- Lines the keyhole in a veneered drawer front, so that the key doesn't chip the wood.
- Datum: the axis of the lock's pin, on which the key turns, 16 mm below the front's upper edge.
- The key's stem is 5 mm thick. Its bit hangs down, 2.5 mm thick, and reaches 9 mm from the axis.
- It must lie flush with the front, which is 20 mm thick with its 1 mm veneer.
- Handled daily, often by feel; dry rooms, beside brass locks.
- 120 a year, with no money for tooling.

The key sets the opening. A 7 mm circle gives the stem 1 mm all round, and a 5 mm slot reaching 10.5 mm down lets the bit in without careful aim.

Round that runs an even wall of 1.7 mm, wide enough to see and to guard the edge of the veneer. The whole rim is 17.4 mm tall and stays almost 11 mm below the front's upper edge.

It is cut by laser from 1.5 mm brass sheet, which needs no tooling and suits a flat shape with one thickness. That is more than the veneer's 1 mm, so the rim sits in the solid wood behind as well. The lower corners are rounded inside and out, which lets a router cut the seat to the same outline. Tumbling takes off the burrs that a finger would feel.

The model, in CadQuery:

```python
"""Keyhole rim."""

import cadquery as cq

KEYHOLE_D = 7
KEYHOLE_W = 5
KEYHOLE_DROP = 10.5
KEYHOLE_R = 1.6
RIM_WALL = 1.7
RIM_T = 1.5


def keyhole(wall=0):
    """The keyhole about the key's pin, or the outline that lies a wall's thickness round it."""
    slot = (
        cq.Workplane("XY")
        .center(0, -KEYHOLE_DROP / 2)
        .rect(KEYHOLE_W + 2 * wall, KEYHOLE_DROP + 2 * wall)
        .extrude(-RIM_T)
        .edges("|Z")
        .fillet(KEYHOLE_R + wall)
    )
    return cq.Workplane("XY").circle(KEYHOLE_D / 2 + wall).extrude(-RIM_T).union(slot)


result = keyhole(RIM_WALL).cut(keyhole())
```
